Three upright pins on a common yoke lift a wafer. Design the pin; a plastic tip on top touches the wafer. Datum: the yoke's upper face.

- Yoke: 6 mm thick, threaded M4 through; the pin may not show below it.
- Tip: head 3 mm across, its underside 49 mm up; stem 2.05 mm thick and 5 long, to be pressed in.
- The pin rises 15 mm through 12 mm holes and must keep 1 mm clear all round.
- It is fitted from above. With the lift down, a plate ends 23 mm up, and a lid fitted later begins at 39.8 mm; the pin is tightened between the two.
- One jammed pin may take the cylinder's whole 38 N.
- Cleanroom air, isopropanol, no coating that could flake.
- 900 a year.

Height is what counts, since three tips must lie level. The pin therefore seats on a turned shoulder, and its length of 49 mm is turned from that shoulder.

The body is 8 mm, the size of the bright bar, so its outside needs no cutting; in a 12 mm hole it keeps 2 mm clear. Below the shoulder is an M4 stud as long as the yoke is thick. A 3 mm neck, 1.5 mm long, relieves the thread's end so that the shoulder closes fully. The yoke pushes a jammed pin up by the shoulder, not by the neck: on that ring, 8 mm outside and 4 mm inside, 38 N makes 38 / 38 = 1 MPa.

Two flats 7 mm apart, from 26 to 32 mm up, lie in the gap that the spanner can reach. The top has a reamed 2 mm hole, 5.5 mm deep, so the tip stops on its head and not on its stem. A 2 mm radius rounds the rim.

304, passivated, has nothing to flake.

CAD program (build123d, mm):

```python
"""Lift pin. Origin on its shoulder."""

from build123d import *

DOWN = (0, 0, -1)
SIDES = (1, -1)


def span(size, middle=0):
    return middle - size / 2, middle + size / 2


REAM_STOCK = 0.2
PIN_D = 8
PIN_R = 2
PIN_TOP = 192.5
TIP_PROUD = 1.5
TIP_STEM = 2
TIP_DEEP = 5
YOKE_Z = 136
YOKE_T = 6
PIN_STUD, PIN_NECK = 4, 3
PIN_L, PIN_RELIEF, PIN_KEY, PIN_FLATS = PIN_TOP - TIP_PROUD - YOKE_Z - YOKE_T, 1.5, 7, (26, 32)


def seat(at, out, x_dir=None):
    """The place of a part whose own z axis points along out."""
    return Plane(origin=at, z_dir=out, x_dir=x_dir).location


def block(x, y, z, mode=Mode.ADD):
    with Locations((min(x), min(y), min(z))):
        Box(abs(x[1] - x[0]), abs(y[1] - y[0]), abs(z[1] - z[0]), align=Align.MIN, mode=mode)


def pocket(x, y, z):
    block(x, y, z, Mode.SUBTRACT)


def boss(points, along, d, length, mode=Mode.ADD):
    with Locations(*[seat(p, along) for p in points]):
        Cylinder(d / 2, length, align=(Align.CENTER, Align.CENTER, Align.MIN), mode=mode)


def bore(points, along, d, depth):
    """Through holes, or flat-bottomed ones."""
    boss(points, along, d, depth, Mode.SUBTRACT)


def drill(points, along, d, depth):
    """Blind holes that end in the drill's point."""
    bore(points, along, d, depth)
    with Locations(*[seat(Vector(p) + Vector(along) * depth, along) for p in points]):
        Cone(d / 2, 0, 0.3 * d, align=(Align.CENTER, Align.CENTER, Align.MIN), mode=Mode.SUBTRACT)


def ream(points, along, d, depth):
    """Blind reamed holes: the drill runs on past the reamer."""
    drill(points, along, d - REAM_STOCK, depth + 1)
    bore(points, along, d, depth)


def outline(points, radius=0):
    with BuildSketch() as section:
        Polygon(*points, align=None)
        if radius:
            fillet(section.vertices(), radius)
    return section.sketch


def turned(profile, mode=Mode.ADD):
    """Revolves a closed profile of (diameter, z) about the z axis."""
    revolve(Plane.XZ * outline([(d / 2, z) for d, z in profile]), Axis.Z, mode=mode)


with BuildPart() as pin:
    turned([(0, -YOKE_T), (PIN_NECK, -YOKE_T), (PIN_STUD, 0.5 - YOKE_T), (PIN_STUD, -PIN_RELIEF), (PIN_NECK, -PIN_RELIEF), (PIN_NECK, 0),
            (PIN_D, 0), (PIN_D, PIN_L), (0, PIN_L)])
    fillet(pin.edges().group_by(Axis.Z)[-1], PIN_R)
    ream([(0, 0, PIN_L)], DOWN, TIP_STEM, TIP_DEEP + 0.5)
    for s in SIDES:  # spanner flats
        pocket(span(PIN_D), (s * PIN_KEY / 2, s * PIN_D), PIN_FLATS)

result = pin.part
```
